Rain, drips and concrete rebound fall on the driver of a slow tunnel vehicle, who needs a roof over an open cab. It rests on four posts of 50 mm square tube with level tops. Measured forward from the rear faces of the back posts, the front posts' tops lie between 684 and 736 mm. Two upright side sheets, 942 mm apart inside, close its flanks. The roof must also screen at least the top 200 mm behind the driver's head. It carries no load but its own weight and shaking; protection from rock fall is not asked. The yearly need is 60.

With no load to carry, the roof is a matter of cover and stiffness. One sheet of 2.66 mm DC01, 942 mm wide to fit between the side sheets, is laser cut and folded once through a right angle.

The top is 760 mm long. It starts 8 mm behind the back posts, so that the inside of the fold clears their corners, and ends 16 mm ahead of the front posts, which leaves a ledge for the weld. The back drops 230 mm and screens the driver's head.

The fold does two jobs: it stiffens the rear edge, and it puts the seam that would otherwise leak over the driver out of the design. Welded to the side sheets, the piece becomes a shallow hood. It weighs about 19 kg, so two people place it by hand.

The model, in CadQuery:

```python
"""Cab roof, drawn on its side: x runs toward the vehicle's rear, y up and z across. The back posts' rear faces lie at x = 2152."""

import cadquery as cq

SKIN = 2.66
SKIN_BEND = 3  # inside radius of the covers' folds
HALF = 1200
SIDE = HALF - SKIN
CAB_TOP = 2550
CAB_NEAR = 250
CAB_BROW = 1400
CAB_REAR = 2160


def make_cab_roof():
    outer = SKIN_BEND + SKIN
    return (
        cq.Workplane("XY")
        .moveTo(CAB_REAR, CAB_TOP - 230)
        .lineTo(CAB_REAR, CAB_TOP - outer)
        .tangentArcPoint((-outer, outer))
        .lineTo(CAB_BROW, CAB_TOP)
        .lineTo(CAB_BROW, CAB_TOP - SKIN)
        .lineTo(CAB_REAR - outer, CAB_TOP - SKIN)
        .tangentArcPoint((SKIN_BEND, -SKIN_BEND))
        .lineTo(CAB_REAR - SKIN, CAB_TOP - 230)
        .close()
        .extrude(SIDE - CAB_NEAR - 2 * SKIN)
    )


result = make_cab_roof()
```
